Between the shell and the circuit board of a hand remote, one piece has to pass finger pressure to six switches and keep splashes off them.

Datum: the underside of the shell's top wall, at the remote's centre.
- The wall is 2.2 mm thick, with six 9.6 mm holes at x = -4, 10 and 24, y = ±10.
- The board's face is 8.2 mm below the datum. A switch 2.5 mm high sits under each hole.
- Nine lamps on the board at x = -18, spread over 27 mm, shine through 1.8 mm holes in the shell. Their light should be even.
- Room between the shell's posts: x from -30 to 40, and 38 mm across.
- Keys must be easy to find by touch and return by themselves.
- Hands, sweat and cleaner; 1,500 a year.

One translucent silicone mat can be spring, seal and light diffuser together. It is pressed in a shut mould, and silicone stands up to sweat and cleaner.

The mat is 60 x 36 mm and 1 mm thick, so it covers both the keys and the row of lamps. A wall 1.5 mm thick runs round its edge down to the board. It holds the mat up against the shell and closes the switches in.

Each key is 9 mm across, with 0.3 mm of room in its hole. It rises 3.7 mm: 2.2 through the shell and 1.5 above it, with a rounded top edge, so a finger finds it.

Under each key a 4 mm stem hangs 5.3 mm down. That leaves 8.2 - 2.5 - 5.3 = 0.4 mm above the switch, so no key is pressed by moulding tolerances alone. The thin mat between keys bends as a key goes down, and lifts it again.

The model, in CadQuery:

```python
"""Keypad. A translucent mat, its top at z = 0: it stands on the board, presses the switches and spreads the lamps' light."""

import cadquery as cq

SIDES = (-1, 1)  # near, far
BOARD_T = 1.6
REMOTE = (146, 48, 30)
REMOTE_WALL = 2.2
KEY_BOARD_X = 5
KEY_BOARD_Z = 18
KEYS, KEY_D = [(x, side * 10) for x in (-4, 10, 24) for side in SIDES], 9
MAT, MAT_T, SWITCH_H, KEY_GAP = (60, 36), 1, 2.5, 0.4
CEILING = REMOTE[2] - REMOTE_WALL

stand = CEILING - KEY_BOARD_Z - BOARD_T
pocket = (
    cq.Workplane("XY", origin=(KEY_BOARD_X, 0, -MAT_T))
    .rect(MAT[0] - 3, MAT[1] - 3)
    .extrude(-stand)
    .edges("|Z")
    .fillet(1.5)
)
keys = (
    cq.Workplane("XY")
    .pushPoints(KEYS)
    .circle(KEY_D / 2)
    .extrude(REMOTE_WALL + 1.5)
    .faces(">Z")
    .edges()
    .fillet(1)
)
plungers = cq.Workplane("XY").pushPoints(KEYS).circle(2).extrude(-(stand - SWITCH_H - KEY_GAP))
keypad = (
    cq.Workplane("XY", origin=(KEY_BOARD_X, 0, 0))
    .rect(*MAT)
    .extrude(-stand)
    .edges("|Z")
    .fillet(3)
    .cut(pocket)
    .union(keys)
    .union(plungers)
)

result = keypad
```
